This part closes the far end of a robot's upper-arm drum and holds the outer ring of the shoulder joint's second bearing, while a cable bundle about 18 mm thick passes through its middle. Taking the drum's end face as zero, the drum is about 116 mm across and offers a 92 mm pilot bore and six M4 threads, 7 mm deep, on a 103 mm circle; the 50 × 65 × 7 mm bearing lies between 9 and 16 mm out, and the fork's fixed cheek begins at 17.5 mm. The bearing goes in last, from outside, when no axial force may reach the reducer opposite; a hard swing loads it with 1.8 kN radially, and 1,500 arms a year need one each.

The load is small for the seat: 1,800 / (65 × 7) = 4 MPa, so 6061-T6 aluminium is enough. Everything but the screw holes is round, so the cap is turned from hollow bar, with the bearing seat first.

A 91.97 mm spigot, 4 mm long, centres it in the drum. The body is 116.5 mm across and ends 16 mm out, which leaves 1.5 mm to the cheek. The bearing can't be pressed in, so its seat is 65.03 mm: the ring slides home and the play becomes a bond line for retaining compound. A lip with a 60 mm bore stops the ring and leaves the cables ample room.

The screw heads must not touch the cheek. They sit in 8 mm counterbores 9 mm deep, with 7 mm of metal left under them to clamp.

The model, in CadQuery:

```python
"""Drum cap. z = 0 is the spigot's inner end and z points out of the drum, whose end face is at z = 4."""

import cadquery as cq

LEAD = 0.5
CLEARANCE = {2.5: 2.9, 3: 3.4, 4: 4.5, 5: 5.5, 6: 6.6, 10: 11}

LINK_HALF = 60
SUPPORT_BEARING = (50, 65, 7)  # 6810
SUPPORT_SEAT = SUPPORT_BEARING[1] + 0.03  # a slip fit, whose play is the bond line of the outer ring
DRUM_END = 44
CAP_SCREWS = 103
CAP_PILOT = 92
SLIP = 0.03  # comes off every spigot and journal that slides home

CAP_SPIGOT, CAP_SINK = 4, 9
CAP_TOP = CAP_SPIGOT + LINK_HALF - DRUM_END

spigot = (CAP_PILOT - SLIP) / 2
rim = 116.5 / 2
recess = 82 / 2
bore = 60 / 2
seat = SUPPORT_SEAT / 2
shoulder = CAP_TOP - SUPPORT_BEARING[2]

# half section (r, z); outer corners are chamfered
section = [
    (recess + LEAD, 0),
    (spigot - LEAD, 0),
    (spigot, LEAD),
    (spigot, CAP_SPIGOT),
    (rim - LEAD, CAP_SPIGOT),
    (rim, CAP_SPIGOT + LEAD),
    (rim, CAP_TOP - LEAD),
    (rim - LEAD, CAP_TOP),
    (seat + LEAD, CAP_TOP),
    (seat, CAP_TOP - LEAD),
    (seat, shoulder),
    (bore + LEAD, shoulder),
    (bore, shoulder - LEAD),
    (bore, 8 + LEAD),
    (bore + LEAD, 8),
    (recess, 8),
    (recess, LEAD),
]

piece = cq.Workplane("XZ").polyline(section).close().revolve(360, (0, 0), (0, 1))

# screws, with sunk heads
piece = (
    piece.faces(">Z")
    .workplane(origin=(0, 0, CAP_TOP))
    .polarArray(CAP_SCREWS / 2, 0, 360, 6)
    .cboreHole(CLEARANCE[4], 8, CAP_SINK)
)

result = piece
```
